On a drone, each arm's tube is clamped between a nylon cap and a nylon body. An M6 bolt crosses the joint, and this part surrounds the bolt. It must pin the tube against pulling out, and carry the bolt's preload past the plastic.

Measured down from the cap's top face, on the bolt's axis:
- 0 to 3 mm: cap, with a reamed seat of 8.91 mm that must hold the part.
- 3 to 43 mm: carbon tube, 40 mm outside, 1.5 mm wall, with 9.1 mm holes.
- 43 to 50 mm: body, with a drafted hole that widens from 9.1 mm at the tube to 9.3 mm at the underside. The nut bears on its underside, at 50 mm.
- Tightening must close the cap by 0.3 mm and then stop.

Preload is 4.5 kN. Lifting the loaded aircraft by one arm pulls the tube with 265 N. Spray and wash water get in. Quantity: 120,000 a year.

This is a plain tube, so it is sawn from drawn stock and tumbled to take off the burrs. Stainless 304 stands the wet and the preload.

The outside is 9 mm: 0.09 mm of press in the cap's seat, and 0.1 mm of play in the tube, and 0.1 to 0.3 mm in the body's drafted hole. A 1.3 mm wall leaves a 6.4 mm bore for the M6 bolt. The section is 31.4 mm², so 4.5 kN gives 143 MPa.

The length is 49.7 mm, 0.3 mm less than the distance from the cap's top to the nut's seat. The cap therefore closes by 0.3 mm before the metal stands on the nut, and from there the nylon takes no more load. The saw must hold the length to ±0.1 mm, so that the cap closes by 0.2 to 0.4 mm; the usual ±0.3 mm at this length could leave it not closing at all.

As a pin, it bears on two tube walls: 265 / (2 x 1.5 x 9) = 10 MPa, which the carbon tube takes easily.

CAD program (CadQuery, mm):

```python
"""Cross sleeve. Pins the tube in its seat, and takes the cross bolt's pull from head to nut

x = 0 is the end at the cap's top face, and x runs down the bolt. The heights below are from the carbon tube's axis:
this bolt's nut bears at FLOOR_Z.
"""

import cadquery as cq

FLOOR_Z = -27
SEAT_GAP = 0.3
CROSS_SLEEVE_D = 9
SLEEVE_WALL = 1.3
CAP_TOP = 23
CROSS_SLEEVE_LEN = CAP_TOP - FLOOR_Z - SEAT_GAP
d = CROSS_SLEEVE_D
wall = SLEEVE_WALL
length = CROSS_SLEEVE_LEN

result = cq.Workplane("YZ").circle(d / 2).circle(d / 2 - wall).extrude(length)
```
